- Datum: the centre of a soft silicone finger, on the flat face it stands on.
- The part holds the finger's foot down on that face, so that the joint is airtight.
- The foot is 27 × 36 mm, 2.4 mm thick, with 10 mm corner radii. It should be squeezed by about a sixth.
- Above the foot the finger is 20 × 28 mm up to 7 mm, then swells to 24.4 × 33 mm. The part goes on over the finger's tip.
- Four M2.5 screws stand on a rectangle of 24 × 36 mm.
- Air at 1 bar lifts the finger with about 38 N.
- Yearly need: 24,000.

The foot seals only if it is pressed evenly all round, so the clamp is a closed frame with a stepped window. Its lower pocket is 2 mm deep: when the clamp bottoms on the face, the 2.4 mm foot is squeezed by 0.4 mm, however hard the screws are tightened.

Above the pocket a 2.5 mm lip reaches about 3 mm over the foot's edge. The opening, about 21 × 29 mm, clears the finger's root, and the soft ribs fold through it during fitting.

The outside is 32 × 44 mm. The pocket's round corners leave about 1.3 mm of wall beside each 2.9 mm screw hole.

Each screw carries only some 10 N of the air's lift, but the lip must not creep away from the rubber. Glass-filled nylon is stiff enough, and 24,000 a year suits injection moulding. Walls taper by 2° to leave the mould.

The part in CadQuery (millimetres):

```python
"""Finger clamp."""

import cadquery as cq

CLEAR = {2.5: 2.9, 3: 3.4, 4: 4.5, 5: 5.5, 6: 6.6, 8: 9}
FINGER_FOOT = (27, 36, 2.4)
CLAMP, CLAMP_SCREWS = (32, 44, 4.5), (24, 36)


def rounded_rect(width, height, radius):
    return cq.Sketch().rect(width, height).vertices().fillet(radius)


def clamp_window():
    """The pocket squeezes the finger's foot by a sixth."""
    pocket = (
        cq.Workplane("XY")
        .placeSketch(rounded_rect(FINGER_FOOT[0] + 0.8, FINGER_FOOT[1] + 0.8, 10.4))
        .extrude(FINGER_FOOT[2] - 0.4, taper=2)
    )
    opening = (
        cq.Workplane("XY")
        .placeSketch(rounded_rect(21.4, 29.4, 6))
        .extrude(CLAMP[2], taper=2)
    )
    return pocket.union(opening)


piece = (
    cq.Workplane("XY")
    .placeSketch(rounded_rect(*CLAMP[:2], 4.5))
    .extrude(CLAMP[2], taper=2)
    .cut(clamp_window())
    .faces(">Z")
    .workplane(origin=(0, 0, CLAMP[2]))
    .rarray(*CLAMP_SCREWS, 2, 2)
    .hole(CLEAR[2.5])
)

result = piece
```
